- Carries a horizontal mandrel for rolls on the upright of a lifting tool.
- Datum: the mandrel's axis, on the upright's front face. The upright is a steel box tube, 60 mm wide, running 60 mm below the axis and far above it.
- The mandrel is an aluminium tube, 150 mm outside with a 10 mm wall. M5 × 20 screws from behind enter its end on a 70 mm radius, in threads 11 mm deep. Their heads are 8.5 mm across.
- An M16 draw screw turns in the middle. Three jaws inside the tube bear on this part from a radius of 26 mm outwards.
- The roll's core, 152.4 mm in the bore and 166 mm outside, must stop against it.
- Worst load: 340 N m of bending, if a roll catches.
- Indoors. 120 a year.

The screws go in from behind, so none may lie behind the upright. That rules out the top of the circle. At the bottom a head would pass under the upright's end with only 6 mm to spare, close to the weld, and the load presses the joint shut there, so it has no screw either. Six 5.5 mm holes sit at 0°, 45°, 135°, 180°, 225° and 315° from the horizontal, and the nearest heads clear the upright by 15 mm. Under 340 N m the upper two pull with about 1 kN each.

Those screws bend the flange where it overhangs the upright by some 20 mm. At 12 mm thick, a 40 mm strip sees about 20 MPa. Twelve also leaves 8 mm of screw for the aluminium thread.

The 160 mm diameter stands 5 mm proud of the tube and catches the core's end by 3.8 mm all round. The 24 mm bore clears the draw screw and leaves the jaws their full seat.

It is laser-cut from S355, drilled in a jig, welded on and painted.

The model, in build123d:

```python
"""Mandrel flange."""

import math
from collections import namedtuple
from build123d import *

HIGH = (Align.CENTER, Align.CENTER, Align.MAX)
UP = (0, 0, 1)
DOWN = (0, 0, -1)
PITCH = {3: 0.5, 4: 0.7, 5: 0.8, 6: 1, 8: 1.25, 10: 1.5, 12: 1.75, 16: 2, 20: 2.5, 30: 3.5}  # ISO 261 coarse
CLEAR = {3: 3.4, 4: 4.5, 5: 5.5, 6: 6.6, 8: 9, 10: 11, 12: 13.5, 16: 17.5}  # ISO 273 medium
Holes = namedtuple("Holes", "points along d depth kind blind sink pitch", defaults=("drill", False, 0, 0))


def polar(r, angle, z=0):
    return (r * math.cos(math.radians(angle)), r * math.sin(math.radians(angle)), z)


def clearance(points, size, depth, along=DOWN, sunk=False):
    return Holes(points, along, CLEAR[size], depth, sink=round(2.24 * size, 2) if sunk else 0)


def tapped(points, size, depth, along=DOWN, blind=False, pitch=0):
    return Holes(points, along, size, depth, "tap", blind, 0, pitch or PITCH[size])


MANDREL_D = 150
MANDREL_WALL = 10
MANDREL_FLANGE_D = 160
MANDREL_FLANGE_T = 12
MANDREL_BOLT_R = (MANDREL_D - MANDREL_WALL) / 2
MANDREL_TAPS = tapped([polar(MANDREL_BOLT_R, a) for a in (0, 45, 135, 180, 225, 315)], 5, 11, UP, blind=True)
MANDREL_FLANGE_HOLES = clearance(MANDREL_TAPS.points, 5, MANDREL_FLANGE_T, UP)


def seats(holes, lift=0):
    """A place at the mouth of each hole, its z pointing out of the hole."""
    out = -Vector(holes.along)
    return [Location(Plane(Vector(p) + out * lift, z_dir=out)) for p in holes.points]


def core_hole(holes):
    """Diameter and full depth of the drilled hole."""
    if holes.kind != "tap":
        return holes.d, holes.depth
    return round(holes.d - holes.pitch + 0.001, 1), holes.depth + 3 * holes.pitch * holes.blind


def drill(*tables):
    """Cuts holes in the part that is being built."""
    for holes in tables:
        d, depth = core_hole(holes)
        with Locations(*seats(holes)):
            Cylinder(holes.d / 2, holes.depth, align=HIGH, mode=Mode.SUBTRACT)
            if holes.sink:
                Cone(0, holes.sink / 2, holes.sink / 2, align=HIGH, mode=Mode.SUBTRACT)
            if holes.blind:
                Cylinder(d / 2, depth, align=HIGH, mode=Mode.SUBTRACT)
                with Locations((0, 0, -depth)):
                    Cone(0, d / 2, 0.3 * d, align=HIGH, mode=Mode.SUBTRACT)


def annulus(outside, bore, thickness, *holes):
    with BuildPart() as part:
        with BuildSketch():
            Circle(outside / 2)
            Circle(bore / 2, mode=Mode.SUBTRACT)
        extrude(amount=thickness)
        drill(*holes)
    return part.part


result = annulus(MANDREL_FLANGE_D, 24, MANDREL_FLANGE_T, MANDREL_FLANGE_HOLES)
```
